Each lifting arm of a bus ramp is a 6 mm steel plate with three pivots, and this part is the fixed core of one pivot, set in an 18.2 mm hole. Measured from the arm's face, a thrust washer with a 22 mm bore lies 1 mm thick round the pivot, and a screwed-on cap with an M10 × 1 thread and a 15.9 mm barrel, chamfered 0.5 mm at its end, forms the bearing surface; the shortest cap is 11.8 mm long overall, and nothing may stick out of it. The bearing load is about 6 kN, acting 4.3 mm from the face at the pivot with the shortest cap and 5.3 mm at the other two, and reversing in each cycle, other parts sweep 1.3 mm behind the arm, the air is salty, and 4800 are needed a year.

With parts passing 1.3 mm behind the arm, no nut or head fits there, so the core is welded in. It is turned from S355, which welds readily to the arm, and is plated afterwards. The 18 mm plug is as long as the arm is thick. A 2 mm bevel at its back leaves room for a weld that finishes flush.

On the other face a collar 21.8 mm wide and 0.8 mm thick seats the stud square to the arm. It also centres the washer, stays below the washer's 1 mm, and gives the cap's barrel a flat seat.

The M10 × 1 thread has a relief 8.5 mm in diameter, so the cap screws right down. If friction carried nothing, 6 kN would shear that neck at 106 MPa. The bending must go through the seated cap: at worst it is 6 kN × 4.5 mm = 27 N·m. The cap seats on a ring 10 mm wide inside and 14.9 mm outside, which stays closed all round only if the moment is no more than the preload times (7.45² + 5²) / (4 × 7.45) = 2.7 mm. That asks for 10 kN of preload, which pulls the neck at 176 MPa; with the full shear the equivalent stress is 254 MPa, under the 345 MPa at which S355 yields in bar over 16 mm thick. The thread ends 12.3 mm from the arm, inside the shortest cap.

The part in OpenSCAD (millimetres):

```openscad
// Stud.

$fn = 96;

LIFT_T = 6;
PLUG_D = 18;
COLLAR_D = 21.8;  // the collar seats a stud square and flush for welding
COLLAR_T = 0.8;
THREAD = 10;
THREAD_START = 0.8;
RELIEF_D = 8.5;
RELIEF_W = 1.5;
STUD_L = 11.5;
WELD_BEVEL = 2;

// Round piece about z, from its [radius, z] corners.
module turned(profile) {
    rotate_extrude() polygon(profile);
}

// Corners of a thread that stands on z = foot, with its relief and chamfer.
function thread_end(foot = 0) =
    let (root = RELIEF_D / 2, r = THREAD / 2, start = foot + RELIEF_W, tip = foot + STUD_L)
    [
        [root, foot],
        [root, start],
        [r, start],
        [r, tip - THREAD_START],
        [r - THREAD_START, tip],
        [0, tip]
    ];

// Corners of the end that is welded into an arm, under z = 0, and of its collar.
function plug(bore = 0) =
    let (r = PLUG_D / 2, collar = COLLAR_D / 2)
    [
        [bore / 2, -LIFT_T],
        [r - WELD_BEVEL, -LIFT_T],
        [r, WELD_BEVEL - LIFT_T],
        [r, 0],
        [collar, 0],
        [collar, COLLAR_T]
    ];

turned(concat(plug(), thread_end(COLLAR_T)));
```
